Inside a pipette's cone, two springs share one axis with a sliding piston rod. One part has to separate them and give each its seat.

It rests on a step in the cone, which is the datum. Below the step the bore is 4.4 mm, above it 6.6 mm. The rod is 1.8 mm in diameter and moves 10 mm along the axis.
- From below, the seal spring (3.5 mm outside, 2.8 mm inside) pushes up with 2.6 N; its end is at −2 mm.
- From above, the return spring (6.3 mm outside, 5.1 mm inside) pushes down with 4 to 7 N; its end is at +2 mm, and it must stay centred, clear of the rod.

The piston's head comes down to 27 mm above the step. Users drop the part in by hand after cleaning, with a little silicone grease about. 50,000 a year.

The return spring always pushes harder than the seal spring, 4 N against 2.6 N, so the part stays on its step without any fastening and falls out for cleaning. Acetal is kind to the rod if they touch, and moulds to these small sizes.

A flange, 6.4 mm across and 2 mm thick, rests on the step and seats the return spring. Above it a boss of 4.9 mm, narrowing to 4.7 mm, stands 3 mm up inside the spring and centres it. Below, a spigot 2 mm long enters the 4.4 mm bore, which centres the whole part, and its end face seats the seal spring.

The hole is 2 mm at its lower end, 0.1 mm a side round the rod, and widens upward as draft. It guides the rod on its way to the seal but doesn't grip it. The flange has a flat on one side for the gate, so no stub stands out toward the cone.

The part in OpenSCAD (millimetres):

```openscad
// Bush.

$fn = 96;

BUSH_FLAT = 2.7;
BUSH_FLANGE = 2;
BUSH_SPIGOT = 2;

eps = 0.01;

difference() {
    // (r, z) of a round piece
    rotate_extrude()
        polygon([
            [1, -BUSH_SPIGOT],
            [2.05, -BUSH_SPIGOT],
            [2.1, 0],
            [3.2, 0],
            [3.2, BUSH_FLANGE],
            [2.45, BUSH_FLANGE],
            [2.35, 5],
            [1.12, 5]
        ]);

    // flat on the flange
    translate([BUSH_FLAT, -4, -eps])
        cube([2, 8, BUSH_FLANGE + 2 * eps]);
}
```
